- Job: fixed foot of a small motorised camera mount. It joins the pan drive's horn to a Technic stand.
- Datum: pan axis, with z = 0 at the beams' top face.
- Below: two beams 7.4 mm wide, centred on x = ±16 mm; free space between them. Pins of 4.8 mm rise at (±16, ±16), with 5.9 mm collars 0.75 mm high. Their lips catch from z = 7.0 to 7.8.
- Builders also want spare 8 mm pitch bores, from above and from two sides.
- Cross horn: lower face at z = 2.6, arms on the diagonals, 1.5 mm thick, 10 mm long from the axis, 4 mm wide at the tips. Hub 7 mm. A 1.9 mm hole in each arm at 7.2 mm radius.
- A centre screw with a 4 mm head is driven from below.
- The turning drive's body passes at z = 12.4, and its output collar, within 9.2 mm of the axis, at z = 8.4.
- Loads: 0.18 N·m about the axis, 1.4 N·m overturning.
- Indoors; 500 a year.

The spare bores set the outline: five modules, 39.4 mm square. At 8 mm high, with 1 mm counterbores on top, the pins' lips catch at 7.0 mm. Twelve bores stand upright and four lie in two ends. From above, the spare ones fall short: only 12.4 - 8 = 4.4 mm is free under the turning drive, and a full beam or pin, 7.8 mm high, stands 3.4 mm into its path. So only thin beams, 3.9 mm high, go on top, on pins no taller; these clear the drive's body by 0.5 mm. They must stay outside its collar and within the base's outline, since the drives' leads swing round beyond it. The building notes must give these limits, and the program has them beside the upright bores. A beam pinned to one of the two ends stands out 7.8 mm, where the leads can catch on it, so the notes must also tell builders to lay the leads clear of it through the whole turn.

It is ABS, printed flat. The lower collar recesses end in cones, so they print without support. Upright bores print small and lying ones oval, so a jig drills all 16.

A 24 mm pocket leaves a 3.4 mm floor. A recess 0.8 mm deep, with 0.3 mm of play, keys the horn at z = 2.6. M1.6 x 5 bolts go down through its arms into nuts sunk underneath. They end 0.9 mm below the base, in the free space between the beams, so each catches its nut at the pocket's mouth and draws it in.

Overturning is worst along a diagonal, where it puts 1400 / 14.4 = 97 N on a bolt. The 1.2 mm of floor above each nut carries that in shear over about 14 mm², at 7 MPa. A 5 mm hole admits the centre screw.

CAD program (build123d, mm):

```python
"""Base."""

import math
from build123d import *

LEAD_IN = 0.3  # chamfer at the mouths of the horn's seat and the nut pockets
PITCH = 8
BEAM_W, BEAM_H = 7.4, 7.8
BORE_D = 4.9
COUNTERBORE_D, COUNTERBORE_H = 6.2, 0.8
CROSS_X = 2 * PITCH
HORN_HUB_D = 7
HORN_TIP_D = 4
CROSS_HORN_L = 8
CROSS_HORN_SCREW = 7.2
CROSS_HORN_TURN = -45  # its arms lie on the diagonals of the base
SMALL_CLEAR_D = 1.9
BASE_W, BASE_H = 4 * PITCH + BEAM_W, 8
BASE_POCKET = 24
BASE_FLOOR = 3.4
BASE_COUNTERBORE_H = 1
HORN_SEAT_H, HORN_SEAT_PLAY = 0.8, 0.3
BASE_ACCESS_D = 5
BASE_SIDE_DEPTH = 8.2  # of the lying bores
HORN_NUT_FLATS = 3.2
HORN_NUT_POCKET_H = 1.4
HORN_NUT_PLAY = 0.1
HORN_BOLTS = 4
HORN_SEAT_Z = BASE_FLOOR - HORN_SEAT_H
ON_BASE = (Align.CENTER, Align.CENTER, Align.MIN)
UNDER_TOP = (Align.CENTER, Align.CENTER, Align.MAX)


def teardrop(root_d, tip_d, length):
    """Two circles, length apart along x, and the tangents between them."""
    lean = math.asin((root_d - tip_d) / 2 / length)
    s, c = math.sin(lean), math.cos(lean)
    root, tip = (root_d / 2 * s, root_d / 2 * c), (length + tip_d / 2 * s, tip_d / 2 * c)
    with BuildSketch() as outline:
        with BuildLine():
            Line(root, tip)
            ThreePointArc(tip, (length + tip_d / 2, 0), (tip[0], -tip[1]))
            Line((tip[0], -tip[1]), (root[0], -root[1]))
            ThreePointArc((root[0], -root[1]), (-root_d / 2, 0), root)
        make_face()
    return outline.sketch


def cross_horn_outline(play=0):
    arm = teardrop(HORN_HUB_D - 1 + 2 * play, HORN_TIP_D + 2 * play, CROSS_HORN_L)
    with BuildSketch() as outline:
        with PolarLocations(0, 4):
            add(arm)
    return outline.sketch


# On top go only thin beams, 3.9 high, on pins no taller, outside the drive's collar and within the base's outline: the drive's body turns 4.4 above
UPRIGHT_BORES = [(x, k * PITCH) for x in (-CROSS_X, CROSS_X) for k in range(-2, 3)] + [(0, -CROSS_X), (0, CROSS_X)]
LYING_BORES = [(-PITCH, BASE_H / 2), (PITCH, BASE_H / 2)]

seat = cross_horn_outline(HORN_SEAT_PLAY)
with BuildPart() as base:
    with BuildSketch():
        RectangleRounded(BASE_W, BASE_W, BEAM_W / 2)
    extrude(amount=BASE_H)
    chamfer(base.edges().group_by(Axis.Z)[0], 0.3)
    with BuildSketch(Plane.XY.offset(BASE_FLOOR)):
        RectangleRounded(BASE_POCKET, BASE_POCKET, 1)
    extrude(amount=BASE_H, mode=Mode.SUBTRACT)
    with BuildSketch(Plane.XY.offset(HORN_SEAT_Z)):  # seat that keys the cross horn
        add(seat, rotation=CROSS_HORN_TURN)
        Circle(HORN_HUB_D / 2 + HORN_SEAT_PLAY)
    extrude(amount=HORN_SEAT_H, mode=Mode.SUBTRACT)
    chamfer(base.faces().filter_by(Plane.XY).filter_by_position(Axis.Z, BASE_FLOOR, BASE_FLOOR)[0].inner_wires()[0].edges(), LEAD_IN)
    Hole(BASE_ACCESS_D / 2)
    with PolarLocations(CROSS_HORN_SCREW, HORN_BOLTS, CROSS_HORN_TURN):
        Hole(SMALL_CLEAR_D / 2)
    with BuildSketch(), PolarLocations(CROSS_HORN_SCREW, HORN_BOLTS, CROSS_HORN_TURN):  # pockets that sink the horn's nuts
        RegularPolygon(HORN_NUT_FLATS / 2 + HORN_NUT_PLAY, 6, major_radius=False)
    extrude(amount=HORN_NUT_POCKET_H, mode=Mode.SUBTRACT)
    with BuildSketch(), PolarLocations(CROSS_HORN_SCREW, HORN_BOLTS, CROSS_HORN_TURN):  # lead-in, where the first layer spreads
        RegularPolygon(HORN_NUT_FLATS / 2 + HORN_NUT_PLAY + LEAD_IN, 6, major_radius=False)
    extrude(amount=2 * LEAD_IN, taper=45, mode=Mode.SUBTRACT)
    with Locations(Plane.XY.offset(BASE_H)), Locations(*UPRIGHT_BORES):  # Technic bores
        CounterBoreHole(BORE_D / 2, COUNTERBORE_D / 2, BASE_COUNTERBORE_H)
    with Locations(*UPRIGHT_BORES):  # room for the pins' collars, coned to print without support
        Cylinder(COUNTERBORE_D / 2, COUNTERBORE_H, align=ON_BASE, mode=Mode.SUBTRACT)
        with Locations((0, 0, COUNTERBORE_H)):
            Cone(COUNTERBORE_D / 2, BORE_D / 2, (COUNTERBORE_D - BORE_D) / 2, align=ON_BASE, mode=Mode.SUBTRACT)
    for side in (Plane.XZ, Plane.XZ.rotated((0, 0, 180))):  # two lying Technic bores in each end
        with Locations(side.offset(BASE_W / 2)), Locations(*LYING_BORES):
            CounterBoreHole(BORE_D / 2, COUNTERBORE_D / 2, COUNTERBORE_H, depth=BASE_SIDE_DEPTH)
            with Locations((0, 0, COUNTERBORE_H - BEAM_H)):  # shoulder for a pin's lips
                Cylinder(COUNTERBORE_D / 2, BASE_SIDE_DEPTH + COUNTERBORE_H - BEAM_H, align=UNDER_TOP, mode=Mode.SUBTRACT)

result = base.part
```
